- Carries one guide roller and lets its height be set, so that the guide runs without play.
- Datum: the face of a 12 mm boss on the carriage, with a hole 6.5 mm across and 4 deep, and an M4 thread below it.
- Roller: bore 8, 11 wide, inner ring 13 across. A shim of 0.1 to 0.9 mm lies between ring and boss.
- The roller's centre must move 0.5 mm up or down from its middle position.
- Load: 600 N across the stud, in the middle of the roller.
- Set and locked from outside, through a 22 mm hole in line with it. The body's wall begins 7.5 mm beyond the roller, and everything must stay inside it.
- 800 a year; oil mist.

Turning the stud has to move the roller, so its 7.99 mm seat stands 0.5 mm off the axis of spigot and screw hole. An M4 screw through the 4.2 mm hole locks it.

The weakest section is the spigot, 6.48 mm across with the hole through it: 600 N at up to 6.4 mm, over 22 mm³, gives 175 MPa if the screw's clamping is ignored. Tempered 42CrMo4 has ample margin there.

The seat is 10.5 mm long, less than the roller's 11, so the head clamps the inner ring and not the stud's own shoulder. The spigot goes 2.6 to 3.4 mm into its hole and never bottoms.

The head is 2.5 mm high: a 13 mm collar that covers the ring, and a 10 mm hexagon for a box spanner. With a 4 mm screw head it stays 1 mm inside the wall. Spigot and hole are turned in offset jaws, the hexagon is milled, and the stud is blackened.

The part in build123d (millimetres):

```python
"""Eccentric stud. The roller's seat lies on z; spigot, screw hole and hexagon stand off toward +x."""

from build123d import *

LEAD_IN = 0.3
ROLLER_BORE = 8
ROLLER_W = 11
ROLLER_HUB = 13
ECCENTRICITY = 0.5
SPIGOT_D = 6.5
SPIGOT_L = 3.5
STUD_HEAD, STUD_COLLAR, STUD_AF, STUD_HOLE = 2.5, 0.8, 10, 4.2
STUD_SEAT_D, STUD_SEAT_L, STUD_TIP_D = ROLLER_BORE - 0.01, ROLLER_W - 0.5, SPIGOT_D - 0.02
HIGH = (Align.CENTER, Align.CENTER, Align.MAX)


def turned(*outline):
    """A half section of (radius, height) points, to be revolved about z."""
    with BuildSketch(Plane.XZ) as half:
        Polygon(*outline, align=None)
    return half.sketch


def stud_profile(spigot):
    """The head's underside lies at z = 0.."""
    pin, tip, length = STUD_SEAT_D / 2, spigot / 2, STUD_SEAT_L
    return turned((0, STUD_HEAD), (ROLLER_HUB / 2, STUD_HEAD), (ROLLER_HUB / 2, 0), (pin, 0), (pin, LEAD_IN - length), (pin - LEAD_IN, -length),
                  *([(tip, -length), (tip, -ROLLER_W - SPIGOT_L), (0, -ROLLER_W - SPIGOT_L)] if spigot else [(0, -length)]))


with BuildPart() as stud:
    revolve(stud_profile(0), Axis.Z)
    with BuildSketch(Plane.XY.offset(STUD_COLLAR)):
        Circle(ROLLER_HUB)
        with Locations((ECCENTRICITY, 0)):
            RegularPolygon(STUD_AF / 2, 6, major_radius=False, mode=Mode.SUBTRACT)
    extrude(amount=STUD_HEAD, mode=Mode.SUBTRACT)
    with Locations((ECCENTRICITY, 0, 0)):
        Cylinder(STUD_TIP_D / 2, ROLLER_W + SPIGOT_L, align=HIGH)
        chamfer(stud.edges().group_by(Axis.Z)[0], LEAD_IN)
        Hole(STUD_HOLE / 2)

result = stud.part
```
